The steering head of a pipe robot bends about a pin, and a fixed bracket must hold one end of that pin and carry the plate that holds the other. The datum is where the pin crosses the pipe's axis. The mounting face lies 23.5 mm behind, with an 8 mm centring bore, four M2 clearance holes at 13 × 9 mm (13 along the pin), and a 3.8 mm screw head standing on it 14 mm toward the far side. The near bearing is 8 × 3 mm, with its flange on a face at 11.5 mm. The far plate bolts on at 16.5 mm with two M2 screws, 21.25 mm behind the pin and 10 mm apart. The turning joint enters from the far side with its motor attached, and a ring on it sweeps to 20.4 mm behind the pin. The head pushes with 39 N along the pipe. Three a year.

Because the joint goes in sideways with its motor on, the bracket has only one cheek; the far side stays open until the motor plate closes it. One L-shaped piece, milled from solid 6061-T6 and anodised, keeps the bearing square to the mounting face without a joint.

The base is 4.5 mm thick and 15 mm wide, and the near cheek is 3 mm, the width of its bearing. If that bearing took all 39 N, the base would bend at its screws with only about 7 MPa, so clearance rules the shape. A scoop of 16 mm radius takes 1.7 mm out of the base and passes the sweeping ring by 0.3 mm, leaving 2.8 mm of metal.

A spigot 7.95 mm across and 2 mm long centres the yoke. A 4.6 mm notch clears the screw head. Inside the corner a 3.1 mm radius suits the cutter.

The part in CadQuery (millimetres):

```python
"""Yoke. X runs along the pipe and Z along the pin. The bend motor's plate is its far cheek."""

import cadquery as cq

EDGE = 0.3  # lead-in of the bearing's bore
PLATE = 3
BEARING_D = 8
SEAT = BEARING_D - 0.01  # N7, a light press
LEG_W = 13
CARRIAGE_H = 10
PLATE_X = LEG_W / 2 + CARRIAGE_H
POST_R = 14
JOINT_X = 57.5
NECK_POST_L = 11.5
YOKE_BACK = PLATE_X + PLATE + NECK_POST_L + PLATE - JOINT_X
YOKE_BASE, YOKE_NEAR, YOKE_FAR, YOKE_ROOT, CHEEK_W, YOKE_SPIGOT, YOKE_SCREWS = 4.5, 11.5, -16.5, 3.1, 15, (8, 2), (13, 9)
YOKE_STEP = (7, 0.3)  # across the near cheek
YOKE_NOTCH, YOKE_THREAD, YOKE_SCOOP = 4.6, 4, (16, 1.7)  # the scoop's radius and depth clear the joint's sweeping ring
BEND_PLATE_SCREWS = [(YOKE_BACK + YOKE_BASE / 2, side * 5) for side in (1, -1)]


def round_ended(plane, width, reach):
    """A strip that is round about the origin and runs to x = reach."""
    return (
        plane.moveTo(reach, -width / 2)
        .lineTo(0, -width / 2)
        .threePointArc((width / 2, 0), (0, width / 2))
        .lineTo(reach, width / 2)
        .close()
    )


scoop = (
    cq.Workplane("XZ")
    .center(YOKE_BACK + YOKE_BASE + YOKE_SCOOP[0] - YOKE_SCOOP[1], 0)
    .circle(YOKE_SCOOP[0])
    .extrude(CHEEK_W, both=True)
    .cut(cq.Workplane("XY", origin=(0, 0, YOKE_NEAR + 10)).box(60, 3 * CHEEK_W, 20))
)
opening = (
    cq.Workplane("XZ")
    .center(YOKE_BACK + YOKE_BASE + 20, YOKE_NEAR - 20)
    .rect(40, 40)
    .extrude(CHEEK_W, both=True)
    .edges("|Y")
    .fillet(YOKE_ROOT)
    .union(scoop)
)
step = cq.Workplane("XY", origin=(YOKE_BACK, 0, YOKE_NEAR + PLATE)).box(2 * YOKE_STEP[0], 2 * CHEEK_W, 2 * YOKE_STEP[1])

# over the screw head on the mounting face
notch = (
    cq.Workplane("YZ", origin=(YOKE_BACK, 0, 0))
    .center(0, -POST_R - 5)
    .slot2D(10 + YOKE_NOTCH, YOKE_NOTCH, 90)
    .extrude(YOKE_BASE)
)
spigot = cq.Workplane("YZ", origin=(YOKE_BACK, 0, 0)).circle((YOKE_SPIGOT[0] - 0.05) / 2).extrude(-YOKE_SPIGOT[1])
bore = cq.Workplane("XY", origin=(0, 0, YOKE_NEAR)).circle(SEAT / 2).extrude(PLATE)
screws = (
    cq.Workplane("YZ", origin=(YOKE_BACK, 0, 0))
    .rarray(YOKE_SCREWS[1], YOKE_SCREWS[0], 2, 2)
    .circle(1)
    .extrude(YOKE_BASE)
)
bend_plate_screws = (
    cq.Workplane("XY", origin=(0, 0, YOKE_FAR)).pushPoints(BEND_PLATE_SCREWS).circle(1).extrude(YOKE_THREAD)
)

yoke = (
    round_ended(cq.Workplane("XY", origin=(0, 0, YOKE_FAR)), CHEEK_W, YOKE_BACK)
    .extrude(YOKE_NEAR + PLATE - YOKE_FAR)
    .cut(opening)
    .cut(step)
    .cut(notch)
    .union(spigot)
    .cut(bore)
    .edges(cq.selectors.NearestToPointSelector((0, 0, YOKE_NEAR)))
    .chamfer(EDGE)
    .cut(screws)
    .cut(bend_plate_screws)
)

result = yoke
```
